Two of these pieces lie side by side along the floor of a grilling basket's trough and also close its ends, so that a 240 mm row of food can't slide out. Heights are from the grate and lengths from the axis of the rim's front wire: three 2.5 mm cross supports, with tops 2.5 mm up, lie at 59, 143 and 227 mm; the rim is 3 mm wire with its axis 33 mm up, and the piece is welded inside its front wire and, at 281 mm, beside a handle wire at the same height. Until the lid is locked, its front wire lies on the rim's, with its underside 34.5 mm up; locking lifts it 2.1 mm. One piece may have to carry all 3 N of food over the fire, and 400,000 are made a year.

The floor and both end stops are one long U, so the ends need no bars of their own. It is 2.5 mm S355 wire from a CNC bender. With all 3 N midway between two supports, the stress is 3 × 84 / 4 / 1.53 mm³ = 41 MPa.

The ends lean out by 7° and meet the rim 278.5 mm apart on their axes. With 4 mm centre-line bend radii, 264 mm of the floor stays flat, which takes the 240 mm row with room for uneven cutting.

The floor's axis is 3.5 mm above the grate, so the wire sinks 0.25 mm into each support in the weld. The tips end 1 mm above the rim's axis, at about 34 mm. They cross the rim fully for welding and stay under the lid wire. Their edges are chamfered 0.3 mm, because fingers reach them when the basket is filled and washed.

CAD program (FreeCAD, mm):

```python
"""Runner.

The origin is on the floor's axis, midway between the ends: 3.5 mm above the grate and 141.8 mm from the axis of the rim's front wire. X points to the handle and Z up.
"""

import FreeCAD as App
import Part
from FreeCAD import Vector
from math import cos, radians, sin, tan

FRAME_D = 3
WIRE_D = 2.5
BEND_R = 4
DEBURR = 0.3
SET_DOWN = 0.25  # crossed wires sink a tenth of their diameter into each other in the weld
ON_FRAME = (FRAME_D + WIRE_D) / 2 - SET_DOWN  # axis to axis at a crossing
ON_WIRE = WIRE_D - SET_DOWN
RIM_Z = 33
SPLAY = 7  # degrees: the ends lean out
TIP = 1  # the tips end so far above the rim's axis
RIB_Z = WIRE_D / 2
FLOOR_Z = RIB_Z + ON_WIRE
RUNNER_END_X = 281
SLOPE = tan(radians(SPLAY))
RUNNER_START_X = ON_FRAME / cos(radians(SPLAY))
RUNNER_X = (RUNNER_START_X + RUNNER_END_X) / 2


def u_path(half_span, depth):
    """A splayed U, half_span wide each way where it crosses the frame."""
    foot, top = half_span - depth * SLOPE, half_span + TIP * SLOPE
    setback = BEND_R * tan(radians(90 - SPLAY) / 2)  # corner to the start of the bend
    bend_x = foot + setback * sin(radians(SPLAY))
    bend_z = setback * cos(radians(SPLAY))
    mid_angle = radians(90 + SPLAY) / 2
    mid_x = foot - setback + BEND_R * cos(mid_angle)
    mid_z = BEND_R - BEND_R * sin(mid_angle)

    left_tip = Vector(-top, 0, depth + TIP)
    left_bend = Vector(-bend_x, 0, bend_z)
    left_foot = Vector(-foot + setback, 0, 0)
    right_foot = Vector(foot - setback, 0, 0)
    right_bend = Vector(bend_x, 0, bend_z)
    right_tip = Vector(top, 0, depth + TIP)
    curves = [
        Part.LineSegment(left_tip, left_bend),
        Part.Arc(left_bend, Vector(-mid_x, 0, mid_z), left_foot),
        Part.LineSegment(left_foot, right_foot),
        Part.Arc(right_foot, Vector(mid_x, 0, mid_z), right_bend),
        Part.LineSegment(right_bend, right_tip),
    ]
    return Part.Wire([c.toShape() for c in curves])


path = u_path(RUNNER_END_X - RUNNER_X, RIM_Z - FLOOR_Z)

start = path.OrderedVertexes[0].Point
normal = Vector(SLOPE, 0, -1)
# the seam runs along the side of the wire, clear of the inside and outside of the bends
section = Part.makeCircle(WIRE_D / 2, start, normal).rotated(start, normal, 90)
wire = path.makePipeShell([Part.Wire([section])], True, False)

end_edges = [e for f in wire.Faces if isinstance(f.Surface, Part.Plane) for e in f.Edges]
result = wire.makeChamfer(DEBURR, end_edges)
Part.show(result)
```
